When our drone drills overhead, a sprung hood touches the concrete before the bit does. We need the seal between the hood's flat top and the rough surface, 20 a year plus spares.

From the bit's axis: the hood has a 24 mm hole, through which dust falls into a cup. Slots for two laser beams start at 25 mm radius and must stay open. The bit is 10 mm across and turns in the middle.

The springs press with 10 N at first touch and 21 N at full depth. The seal has to close on that. At full depth the bare hood face would let the bit stand out 58 mm, and we need 45 mm of hole even if the seal hardly squeezes.

With only 10 N to press it, the seal must be soft. Solid rubber would bridge the hollows in rough concrete, so I use closed-cell foam, which also takes up no water.

It is a flat ring cut by laser from 5 mm sheet and glued to the hood: cheap enough to replace when it is worn. The bore is 24 mm, flush with the hood's hole, so no ledge holds dust back and the bit runs 7 mm clear. The outside is 44 mm, which stays 3 mm inside the laser slots.

That gives about 1,070 mm² of contact, so the springs press it with 9 to 20 kPa, less about 2 kPa for the hood's weight. A wider ring would press less and seal worse. Even unsqueezed, 5 mm of foam leaves 53 mm of bit for the hole. How well it closes on coarse concrete has to be tested.

CAD program (CadQuery, mm):

```python
"""Dust ring."""

import cadquery as cq

DUST_RING = (44, 24, 5)

result = (
    cq.Workplane("XY")
    .circle(DUST_RING[0] / 2)
    .circle(DUST_RING[1] / 2)
    .extrude(DUST_RING[2])
)
```
